Walls and upper rim of a robot's lift-off tank for 16 litres of disinfectant, 1,000 a year. Heights are from its lower edge, which rests on a housing of 358 × 330 mm with 14 mm cut corners. A separate floor is bonded in from below: its top is 20 mm up, and its belt, 2.1 mm inside the shell's outline, reaches from 0.3 to 12 mm. A chimney 85 mm across takes up the middle. A top panel of 284 wide and 2.5 thick, its front corners rounded to 22 mm and its rear ones to 3, its face 208 mm up, reaches from 127 mm ahead of the centre to 148 behind and should let spills run off to the rear. On the front, a clear level window of 130 × 21 with round ends is centred 88 mm up, with a bonding flange behind it.

A box this size with seats for three bonded pieces is a moulding: ABS, which takes adhesive well, 3 mm thick. It tapers by 1 degree toward the top, so the core leaves from below, and one slide forms the window's opening.

The shell is 213 mm high. Sixteen litres stand about 151 mm deep, which leaves room under the panel for a filling neck. That depth presses with 1.5 kPa at the floor; taken as an upright strip 200 long, the wall sees about 2 MPa and bulges 2 to 3 mm when new.

At the bottom a rebate 1.8 deep and 12 high stops the floor at the right height and holds the adhesive. The top panel lies on a ledge 6 mm wide, sunk 5 mm between rims. There is no rim at the rear, so spills run off there. The upper edges at front and rear are rounded to 32 mm, so they are easy to wipe.

The part in CadQuery (millimetres):

```python
"""Tank shell, drawn at its true height in the robot: its lower edge is at z = 595 (SEAM_Z), and the front is -y.

The top panel lies sunk between its rims and runs out at the rear.
"""

from math import radians, tan
import cadquery as cq

WALL, THIN_WALL, DRAFT = 3, 2.5, 1
SLOPE = tan(radians(DRAFT))
CASE_W, CASE_D, CASE_ROUND, CASE_CHAMFER = 358, 330, 32, 14
SEAM_Z = 595
TANK_TOP = 808
WINDOW_W, WINDOW_H, WINDOW_Z = 21, 130, 683
LID_W = 284
LID_Y = (-127, 148)
LID_R = 22
LID_TOP = TANK_TOP - 5
REBATE = 1.8
BELT_Z = (SEAM_Z + 0.3, SEAM_Z + 12)

WINDOW_PLANE = cq.Plane(
    origin=(0, -(CASE_D / 2 - (WINDOW_Z - SEAM_Z) * SLOPE), WINDOW_Z),
    xDir=(1, 0, 0),
    normal=(0, -1, SLOPE),
)


def lofted(rows):
    """Straight flanks through rows of (sketch, height)."""
    sketches = [sketch.moved(cq.Location((0, 0, z))) for sketch, z in rows]
    return cq.Workplane("XY").placeSketch(*sketches).loft(ruled=True)


def drafted(plane, width, height):
    """A long bar on the seam, its two flanks leaning inward by the draft."""
    x, top = width / 2, width / 2 - height * SLOPE
    return (
        cq.Workplane(plane, origin=(0, 0, SEAM_Z))
        .polyline([(-x, 0), (x, 0), (top, height), (-top, height)])
        .close()
        .extrude(CASE_W, both=True)
    )


def casing(inset):
    """The outside of the tank, from the seam to its top; inset: so far under the skin."""
    height = TANK_TOP - SEAM_Z - inset
    return (
        drafted("XZ", CASE_W - 2 * inset, height)
        .intersect(drafted("YZ", CASE_D - 2 * inset, height))
        .faces(">Z")
        .edges("|X")
        .fillet(CASE_ROUND - inset)
        .faces("<X or >X")
        .edges("not <Z")
        .chamfer(CASE_CHAMFER - 0.6 * inset)
    )


def octagon(w, d, corner, r):
    x, y = w / 2, d / 2
    half = [(x, corner - y), (x, y - corner), (x - corner, y), (corner - x, y)]
    points = half + [(-u, -v) for u, v in half]
    return cq.Sketch().polygon([*points, points[0]]).vertices().fillet(r).reset()


def rim(inset):
    """The outline at the seam, so far under the skin."""
    return octagon(CASE_W - 2 * inset, CASE_D - 2 * inset, CASE_CHAMFER - 0.6 * inset, 2)


def panel_outline(grow, rear=LID_Y[1]):
    x, front = LID_W / 2 + grow, LID_Y[0] - grow
    points = [(-x, front), (x, front), (x, rear + grow), (-x, rear + grow)]
    return (
        cq.Sketch()
        .polygon([*points, points[0]])
        .vertices("<Y")
        .fillet(LID_R + grow)
        .reset()
        .vertices(">Y")
        .fillet(3)
        .reset()
    )


seat = LID_TOP - THIN_WALL
well = lofted(
    [(panel_outline(2.7, CASE_D), seat - THIN_WALL), (panel_outline(3.3, CASE_D), TANK_TOP)]
).intersect(casing(WALL / 2))
recess = lofted([(panel_outline(0.4, CASE_D), seat), (panel_outline(0.9, CASE_D), TANK_TOP + 1)])
opening = (
    cq.Workplane("XY", origin=(0, 0, seat - 5))
    .placeSketch(panel_outline(-6))
    .extrude(TANK_TOP - seat + 5)
)
rebate = lofted([(rim(REBATE), SEAM_Z), (rim(REBATE + 0.2), BELT_Z[1])])
window = (
    cq.Workplane(WINDOW_PLANE)
    .workplane(offset=-5)
    .slot2D(WINDOW_H + 0.2, WINDOW_W + 0.2, 90)
    .extrude(6)
)

result = (
    casing(0)
    .cut(casing(WALL))
    .union(well)
    .cut(recess)
    .cut(opening)
    .cut(rebate)  # the floor stops on this rebate's step
    .cut(window)
)
```
